Two levers of a toggle clamp swing 55 degrees on this pin, which turns in a fixed, hardened bush. The bush has a 4 mm bore and is 8.5 mm long, centred on the clamp's middle plane and held in plates centred 3.25 mm each side of it. The levers have 4 mm holes and lie outside the bush, from 4.4 to 6.4 mm each side. Each pulls with up to 1,260 N across the pin. Bracket walls stand 19.5 mm from the middle plane on both sides. The pin must come out for service, once the clamp is lifted from its bracket, and be easy to push through holes that are slightly out of line. Grease is applied at assembly; 40 a year.

Bending sets the material. From lever to supporting plate is 5.4 - 3.25 = 2.15 mm, so 1,260 N gives 2,709 N mm, or 441 MPa in a 3.97 mm shank. Mild steel would bend and a soft surface would wear, so the pin is turned from 16MnCr5, case hardened and ground.

The shank has 0.03 mm of play in the 4 mm bores. A low domed head, 6 mm across, holds one end. A groove of 3.2 mm diameter takes an E-clip at the other, so the pin can be drawn out. From head to groove is 13.2 mm against 12.8 mm over the levers, which leaves them free to turn.

A tapered nose, 1.1 mm long, draws misaligned holes into line. Under the head a shallow undercut lets the grinding wheel run out.

CAD program (CadQuery, mm):

```python
"""Lever pin, with a domed head. Each lever is free on it. z = 0 is under the head, on a lever's outer face; the clamp's middle plane is at z = -6.4."""

import cadquery as cq

SHEET, SIDE_PLAY, TAIL_GAP = 2, 0.15, 0.2
TAIL_OUT = TAIL_GAP / 2 + SHEET  # half widths, from the middle plane outward
LINK_IN = TAIL_OUT + SIDE_PLAY
LINK_OUT = LINK_IN + SHEET
LEVER_IN = LINK_OUT + SIDE_PLAY
LEVER_OUT = LEVER_IN + SHEET
PIN_D = 4
PIN_PLAY = 0.03
RIVET_HEAD_D = 6
RIVET_HEAD_H = 1
RIVET_RIM = 0.3
RIVET_CROWN = 2
PIN_TAIL, PIN_NOSE = 1.8, (0.7, 1.1)  # the nose draws the holes into line: its rise and length
PIN_GRIP, UNDERCUT_R, UNDERCUT = 2 * LEVER_OUT + 0.4, 0.5, 0.15
CLIP_GROOVE = 3.2
CLIP_SLOT = 0.7


def section(points):
    """The half section of a round piece, from (diameter, z) points."""
    return cq.Workplane("XZ").polyline([(d / 2, z) for d, z in points]).close()


def rivet_head(z):
    return (
        cq.Workplane("XZ")
        .moveTo(0, z)
        .lineTo(0, z + RIVET_HEAD_H)
        .lineTo(RIVET_CROWN / 2, z + RIVET_HEAD_H)
        .tangentArcPoint((RIVET_HEAD_D / 2, z + RIVET_RIM), relative=False)
        .lineTo(RIVET_HEAD_D / 2, z)
        .close()
    )


PIN_SHANK, PIN_L = PIN_D - PIN_PLAY, PIN_GRIP + CLIP_SLOT + PIN_TAIL


def pin_shank():
    """Below a head at z = 0: undercut, journal, groove for the clip and nose"""
    rise, run = PIN_NOSE
    shank = section([(0, 0), (PIN_SHANK, 0), (PIN_SHANK, -PIN_GRIP), (CLIP_GROOVE, -PIN_GRIP), (CLIP_GROOVE, -PIN_GRIP - CLIP_SLOT),
                     (PIN_SHANK, -PIN_GRIP - CLIP_SLOT), (PIN_SHANK, run - PIN_L), (PIN_SHANK - 2 * rise, -PIN_L), (0, -PIN_L)]).revolve(360, (0, 0, 0), (0, 1, 0))
    undercut = (
        cq.Workplane("XZ")
        .moveTo(PIN_SHANK / 2 - UNDERCUT + UNDERCUT_R, -UNDERCUT_R)
        .circle(UNDERCUT_R)
        .revolve(360, (0, 0, 0), (0, 1, 0))
    )
    return shank.cut(undercut)


result = rivet_head(0).revolve(360, (0, 0, 0), (0, 1, 0)).union(pin_shank())
```
